I need the small link that lets a servo turn an android's eye sideways. There are two in each head, so 60 a year.

It joins a 2 mm pin in the servo's horn, 8 mm from the shaft, to a 2 mm pin in the eye's lever, 7 mm from the eye's axis. With the eye straight ahead, the pins are 35.0 mm apart. Both are upright and fixed, and the link turns on them. Horn and lever are level with each other, and there's 2.5 mm between them and the pins' heads. The eye swings 30° either way, fast and often. Play shows as a twitch in the gaze. The servo pushes or pulls with 19 N at its rating, and 50 N if the eye jams. It runs dry, indoors.

Both pins are parallel, so a flat bar does the job and no ball joints are needed. PA12 runs dry on steel pins, and the link can be printed together with the head's other small parts. The two eyes are reamed to 2.05 mm in a jig, 35.0 mm apart, which keeps the play to 0.05 mm at each pin.

At 2 mm thick it leaves 0.5 mm of free height under the pins' heads. The bar is 3.5 mm wide, and the ends are 4.8 mm across. Beside a hole (4.8 - 2.05) × 2 = 5.5 mm² is left, so a jammed eye's 50 N makes 9 MPa.

Pushing is the harder case. With free ends the bar would buckle at about π² × 1,700 × 2.33 / 35² = 32 N, well over the rated 19 N. For the 50 N of a jam it relies on the pins' fit in the holes to keep its ends flat, which is to be tested. With 0.05 mm of play over 2 mm of depth, an end can tip by about 1.4°. The pins' heads don't help, as the 0.5 mm of free height would let it tip further.

CAD program (FreeCAD, mm):

```python
"""Eye link."""

import math

import FreeCAD as App
import Part
from FreeCAD import Vector

LEFT = 1
PIVOT_HOLE = 2.05
HORN = {"standard": ((16,), 3), "mini": ((0, 8, 11), 2), "long": ((14,), 2), "short": ((8,), 2)}  # radii of the holes, their thread, or their pin in the micro servos' long and short horns
EYE_X = 33
EYE_Y = -65
EYE_Z = 70
EYE_PLATE = 1.2
EYE_SERVO_Y = -30
EYE_LEVER = 7

LINK_THICK = 2


def eye_horn(side):
    return Vector(side * EYE_X, EYE_SERVO_Y, EYE_Z - EYE_PLATE)


def eye_pins(side):
    return eye_horn(side) + Vector(side * HORN["short"][0][0], 0, 0), Vector(side * (EYE_X + EYE_LEVER), EYE_Y, EYE_Z - EYE_PLATE)


def make_link(first, second, thickness=LINK_THICK):
    length = (second - first).Length
    radius = 2.4
    x = 3.5 / 2
    y = math.sqrt(radius**2 - x**2)  # where the bar's sides meet the round ends
    a, b = Vector(x, y, 0), Vector(x, length - y, 0)
    c, d = Vector(-x, length - y, 0), Vector(-x, y, 0)
    outline = Part.Wire([
        Part.LineSegment(a, b).toShape(),
        Part.Arc(b, Vector(0, length + radius, 0), c).toShape(),
        Part.LineSegment(c, d).toShape(),
        Part.Arc(d, Vector(0, -radius, 0), a).toShape(),
    ])
    link = Part.Face(outline).extrude(Vector(0, 0, thickness))
    for hole_y in (0, length):
        link = link.cut(Part.makeCylinder(PIVOT_HOLE / 2, thickness + 2, Vector(0, hole_y, -1)))
    return link


result = make_link(*eye_pins(LEFT))
Part.show(result)
```
